- Keeps a rotating table from lifting off its bearing when it stands on edge. It turns with the table's spindle and rubs on the fixed body.
- Datum: the body's machined iron face, z = 0, 90 mm across round a 60 mm bore. Positive z points away from the table.
- The spindle ends 0.5 mm inside that face. It has a 28 mm through bore, which must stay open, and four M6 holes, 14 mm deep, on 22 mm radius.
- End play must be adjustable to a few hundredths of a millimetre, and again after wear.
- Pull: up to 2 kN along the axis. Turned by hand, oiled daily.
- A curved cover leaves 30 mm behind the face on the axis and 20 mm at 42 mm from it, screw heads included.
- One per product, 300 a year.

Steel on iron could seize here if the oil ran short, so the plate is tin bronze. Its 84 mm diameter bears on the body outside the 60 mm bore. After edge breaks that is just over 2,500 mm², so 2 kN gives 0.8 MPa.

Adjustment comes from eight holes on the same 22 mm radius. Four 6.6 mm holes take screws that pull the plate to the spindle. Four M6 threads between them take jack screws, which push on the spindle's end across the 0.5 mm gap. Setting one against the other fixes the play without shims.

The plate is 8 mm thick. The rim overhangs the screws by about 14 mm, and 2 kN spread round their circle, which is 88 mm long without the eight holes, bends it at roughly 6 × 2,000 × 14 / (88 × 8²) = 30 MPa. The screws bend it too, as each pulls midway between two jacks, 17 mm from either. At the usual 10 N·m for M6 each pulls about 8.3 kN, and 6 × 8,300 × 17 / 4 / (21.4 × 8²) = 155 MPa across a screw hole is past the bronze's yield of about 140 MPa. So they are tightened to 4 N·m only: 3.3 kN each and about 60 MPa, or 90 MPa with the 2 kN. The 28 mm bore matches the spindle's. It is turned and drilled, with no further finish.

The model, in FreeCAD:

```python
"""Retaining plate. Four screws pull and four jack, to set the end play of the table."""

import FreeCAD as App
import Part
from FreeCAD import Vector
from math import cos, radians, sin

SPINDLE_BORE = 28
PLATE_T = 8


def polar(r, angle):
    return r * cos(radians(angle)), r * sin(radians(angle))


def circle(r, count, start=0):
    return [polar(r, start + 360 * k / count) for k in range(count)]


PLATE_SCREWS = circle(22, 4, 45)
PLATE_JACKS = circle(22, 4, 90)

# Places, diameter and depth
PLATE_HOLES = {"screws": (PLATE_SCREWS, 6.6, PLATE_T + 1),
               "jacks": (PLATE_JACKS, 6, PLATE_T + 2)}  # tap M6


def half_section(points):
    """Half section of a turned piece, through (diameter, z, chamfer)."""
    corners = [Vector(d / 2, 0, z) for d, z, _ in points]
    profile = []
    for i, (_, _, chamfer) in enumerate(points):
        for neighbour in (corners[i - 1], corners[(i + 1) % len(corners)]):
            direction = (neighbour - corners[i]).normalize()
            profile.append(corners[i] + direction * chamfer)
    return Part.Face(Part.makePolygon(profile + profile[:1]))


def turn(points):
    return half_section(points).revolve(Vector(0, 0, 0), Vector(0, 0, 1), 360)


def drill(shape, table):
    tools = []
    for places, d, depth in table.values():
        for x, y in places:
            tools.append(Part.makeCylinder(d / 2, depth + 1, Vector(x, y, PLATE_T + 1), Vector(0, 0, -1)))
    return shape.cut(tools)


plate = turn([(SPINDLE_BORE, 0, 0.5), (84, 0, 0.5), (84, PLATE_T, 1), (SPINDLE_BORE, PLATE_T, 0.5)])
plate = drill(plate, PLATE_HOLES)

result = plate
Part.show(result)
```
